Two facing blades bridge the fixed contacts of one pole in a 630 A changeover switch; with three poles, 120,000 blades are needed a year. From the shaft axis, the pair passes through a window 29.4 mm wide in a 46 mm shaft, and two 6 mm pins cross it 8 mm either side of the axis. Springs on the pins press the pair together with 74 N each. At both ends the blades slide over contacts 5 mm thick, with edges bevelled to 1 mm, and grip them about 50 mm from the axis. When upright they must stay 12.5 mm from contact edges that lie 26 mm to the side at 53 mm up. Arc plates leave room out to 67 mm.

Half the current each, sliding on one face, suits hard copper strip, left bare because it is wiped at every throw. I blank it 4 mm thick, 122 mm long and 24 mm wide, which leaves 14 mm beside the upright blade.

The wiping face has a 30° lead-in, 2 mm deep, ground along both edges of each end. What remains is 89 mm² a blade, or 3.5 A/mm² for the pair. The 6.2 mm pin holes would cut deeper than that, so the middle widens to 29 mm, which gives 91 mm² there and also fits the shaft's window.

Two half-sheared pegs, 2 mm high and 22 mm from the axis, meet those of the facing blade. They keep the open pair 4 mm apart, so a 5 mm contact needs to lift it by only 1 mm. Bending at the pins is 74 N x 42 mm over 61 mm³, about 51 MPa, low for hard copper.

The model, in FreeCAD:

```python
"""Contact blade. The wiping face lies on z = 0."""

from math import radians, sin, tan

import FreeCAD as App
import Part
from FreeCAD import Vector

PLAY = 0.2  # the usual clearance of a moulded or punched fit
BEVEL_PAST = 10
BLADE_L, BLADE_W, BLADE_T, BLADE_R = 122, 24, 4, 8
BELLY_W, BELLY_L, BELLY_TAPER = 29, 28, 10  # wider at the pin holes, to keep its section
BLADE_SIDE = [(BLADE_W / 2, BLADE_L / 2, BLADE_R), (BLADE_W / 2, BELLY_L / 2 + BELLY_TAPER, 5), (BELLY_W / 2, BELLY_L / 2, 5)]
BLADE_HALF = [(x, -y, r) for x, y, r in BLADE_SIDE] + BLADE_SIDE[::-1]
BLADE_LEAD, BLADE_BEVEL, LEAD_FROM = 2, 30, 38
BLADE_EDGES = [[(s * BLADE_W / 2, s * y) for y in end] for s in (1, -1) for end in ((-BLADE_L / 2, -LEAD_FROM), (LEAD_FROM, BLADE_L / 2))]
SPACER_D, SPACER_H, SPACER_PITCH = 5, 2, 44  # half-sheared pegs, on which the open blades rest; a contact lifts them 1 apart
PIN_D = 6
PIN_PITCH = 16


def both_sides(half):
    """Completes an outline that is symmetric about x = 0."""
    return half + [(-x, y, r) for x, y, r in reversed(half) if x]


def rounded(corners):
    """A face from corners (x, y, radius)."""
    points = [Vector(x, y, 0) for x, y, r in corners]
    arcs = []
    for i, (x, y, r) in enumerate(corners):
        corner = points[i]
        back = (points[i - 1] - corner).normalize()
        ahead = (points[(i + 1) % len(points)] - corner).normalize()
        half_angle = back.getAngle(ahead) / 2
        setback = r / tan(half_angle)
        middle = (back + ahead).normalize() * (r / sin(half_angle) - r)
        arcs.append((corner + back * setback, corner + middle, corner + ahead * setback))
    edges = []
    for i, arc in enumerate(arcs):
        edges.append(Part.LineSegment(arcs[i - 1][2], arc[0]).toShape())
        edges.append(Part.Arc(*arc).toShape())
    return Part.Face(Part.Wire(edges))


def bevel(shape, start, end, z, angle):
    """Bevels the edge from start to end, with the metal on its left: from height z upward, or downward if the angle is negative."""
    start, end = Vector(*start), Vector(*end)
    length = (end - start).Length
    along = (end - start).normalize()
    inward = Vector(0, 0, 1).cross(along)
    origin = start - along * BEVEL_PAST
    slope = tan(radians(angle))
    profile = [(-1, z - slope), (8, z + 8 * slope), (-1, z + 8 * slope)]
    points = [origin + inward * x + Vector(0, 0, h) for x, h in profile]
    wedge = Part.Face(Part.makePolygon(points + points[:1]))
    return shape.cut(wedge.extrude(along * (length + 2 * BEVEL_PAST)))


blade = rounded(both_sides(BLADE_HALF)).extrude(Vector(0, 0, BLADE_T))
for y in (-PIN_PITCH / 2, PIN_PITCH / 2):
    blade = blade.cut(Part.makeCylinder((PIN_D + PLAY) / 2, BLADE_T + 2, Vector(0, y, -1)))
for start, end in BLADE_EDGES:
    blade = bevel(blade, start, end, BLADE_LEAD, -BLADE_BEVEL)
for y in (-SPACER_PITCH / 2, SPACER_PITCH / 2):
    blade = blade.fuse(Part.makeCylinder(SPACER_D / 2, 2 * SPACER_H, Vector(0, y, -SPACER_H)))
    blade = blade.cut(Part.makeCylinder(SPACER_D / 2, SPACER_H + 1, Vector(0, y, BLADE_T - SPACER_H)))

result = blade.removeSplitter()
Part.show(result)
```
